You are designing the casting weight of a small lure. It also locks the lure's wire, so that the hook cannot come off.

Datum: the weight's front face and its own axis.
- Two 0.6 mm wire legs run through it side by side, 1.22 mm over both.
- From 13.5 mm back the legs curve apart, to 30° each, into a loop 3.1 mm outside. The loop's inner end is at 16.75 mm, and a hook eye of 0.75 mm wire must hang freely in it.
- One leg bends outward at 1.6 mm radius, starting 1.1 mm inside the front face, and ends 0.5 mm ahead of it, 3.1 mm from the axis. That end should not stick out past the weight.

The weight must be 3.3 to 4.2 g. A 20 N pull on the hook may press up to half of that on the front face. Fresh water, knocks on stones; bright, with fine surface detail. We build 200,000 lures a year, one weight in each.

Dense, bright and easy to turn, brass C360 suits a weight made from bar. A cylinder 6.7 mm across and 15.1 mm long is 532 mm³; less its bore, countersinks, tapers and groove, it gives about 437 mm³, or 3.7 g. Its 3.35 mm radius covers the bent wire end, and its length leaves 1.65 mm inside the loop for the 0.75 mm hook eye.

The bore is 1.5 mm, 0.28 mm over the two legs, so it slides on yet keeps them together. It is ten diameters deep and is drilled in pecks. A 90° countersink at each end makes room for the bends: 2.55 mm in front, and 3.75 mm behind, where the legs spread.

For detail, one helical groove, 0.4 mm wide and 0.45 mm deep, runs from the front taper to the rear one at 1.2 mm pitch. The tapered ends finish at 3.4 and 5.7 mm, below the groove's 5.8 mm root, so the tool runs out freely at both. The groove leaves 2.15 mm of wall to the bore.

The model, in CadQuery:

```python
"""Body."""

import cadquery as cq

BODY_L = 15.1
BODY_D = 6.7
NOSE_L, NOSE_D, REAR_L, REAR_D = 1.1, 3.4, 0.8, 5.7
BODY_PROFILE = [(0, NOSE_D), (NOSE_L, BODY_D), (BODY_L - REAR_L, BODY_D), (BODY_L, REAR_D)]
LEAD, GROOVE_W, GROOVE_DEPTH = 1.2, 0.4, 0.45
BORE, NOSE_SINK, REAR_SINK = 1.5, 2.55, 3.75  # the bore for both legs, and the countersinks in which tail and loop seat

root = BODY_D / 2 - GROOVE_DEPTH
helix = cq.Wire.makeHelix(LEAD, LEAD, root)
groove = (  # one turn, right-handed
    cq.Workplane("XZ")
    .center(root + GROOVE_DEPTH, 0)
    .rect(2 * GROOVE_DEPTH, GROOVE_W)
    .sweep(cq.Workplane(obj=helix), isFrenet=True)
)

# 90 degree countersinks: as deep as the radius grows
bore_profile = [
    (0, NOSE_SINK),
    ((NOSE_SINK - BORE) / 2, BORE),
    (BODY_L - (REAR_SINK - BORE) / 2, BORE),
    (BODY_L, REAR_SINK),
]
body = (
    cq.Workplane("XY")
    .polyline([(x, d / 2) for x, d in bore_profile + BODY_PROFILE[::-1]])
    .close()
    .revolve(360, (0, 0, 0), (1, 0, 0))
)
for k in range(round(BODY_L / LEAD)):
    turn = cq.Plane(origin=(k * LEAD, 0, 0), xDir=(0, 0, 1), normal=(1, 0, 0))
    body = body.cut(groove.val().moved(cq.Location(turn)))

result = body
```
